On top of a plastering robot's lifting stage, a switch with a long whisker feels the ceiling before the blade gets there. The bracket holds this switch upright on the stage's flat cap. Measured from the cap's top and a vertical line through the switch's centre, that centre is 36 mm up and the whisker leans 42° from vertical, to the left seen from the front. The switch's flat face is 28 × 44 mm, with two through holes for M4 18 mm apart across its length, and is screwed on from behind. The cap has two M4 threads, 14 mm to each side and 16 mm in front of that face. The tip brushes the ceiling 191 mm from the switch's centre with up to 5 N. Mortar drips on it; 200 are made yearly.

The load is small, so one bend in 2 mm S235 is enough. The tip is about 178 mm above the cap. 5 N there gives 0.9 N m at the bend, and a 44 mm wide strip then sees about 30 MPa.

The foot is 24 mm long and points forward, with two 4.5 mm holes over the cap's threads. The upright is 52 mm high. It backs the middle of the switch and both its screws, and the switch's upper corner may stand over the edge.

The lean is cut into the hole pattern: the two upper holes lie on a line at 42°. The bracket itself stays square and needs no second bend. They take clinched M4 nuts on the front, because 2 mm of sheet is too thin for a good M4 thread, and a loose nut would be awkward to hold at that height. Powder coat keeps mortar off the steel.

The model, in CadQuery:

```python
"""Whisker bracket. z = 0 is the cap's top and -y is forward; the switch's flat face is centred at x = -8, y = -150. The height in WHISKER_AT counts from the floor."""

import cadquery as cq

CLEAR = {3: 3.4, 4: 4.5, 5: 5.5, 6: 6.6, 8: 9, 10: 11}
CLINCH = {3: (4.2, 6.3, 1.5), 4: (5.4, 7.9, 2)}  # self-clinching nuts: hole, body, height
STAGE_Z = 1110
STAGE_LENGTH = 1800
STAGE_TOP = STAGE_Z + STAGE_LENGTH
CAP_T = 8
WHISKER_AT, WHISKER_LEAN, WHISKER_HOLES, WHISKER_FOOT = (-8, -150, 2954), 42, (-9, 9), [(-22, -166), (6, -166)]

T, BEND = 2, 2  # sheet thickness, inner bend radius

x, y, z = WHISKER_AT
seat = (x, y, z - STAGE_TOP - CAP_T)

# The section of the bent sheet, foot first
bracket = (
    cq.Workplane("YZ", origin=(x - 22, 0, 0))
    .moveTo(-174, 0)
    .lineTo(y - T - BEND, 0)
    .tangentArcPoint((y, T + BEND), relative=False)
    .lineTo(y, 52)
    .lineTo(y - T, 52)
    .lineTo(y - T, T + BEND)
    .tangentArcPoint((y - T - BEND, T), relative=False)
    .lineTo(-174, T)
    .close()
    .extrude(44)
)

foot_holes = cq.Workplane("XY").pushPoints(WHISKER_FOOT).circle(CLEAR[4] / 2).extrude(T)

switch_holes = (
    cq.Workplane("XZ", origin=seat)
    .transformed(rotate=(0, 0, WHISKER_LEAN))
    .pushPoints([(u, 0) for u in WHISKER_HOLES])
    .circle(CLINCH[4][0] / 2)
    .extrude(T)
)

result = bracket.cut(foot_holes).cut(switch_holes)
```
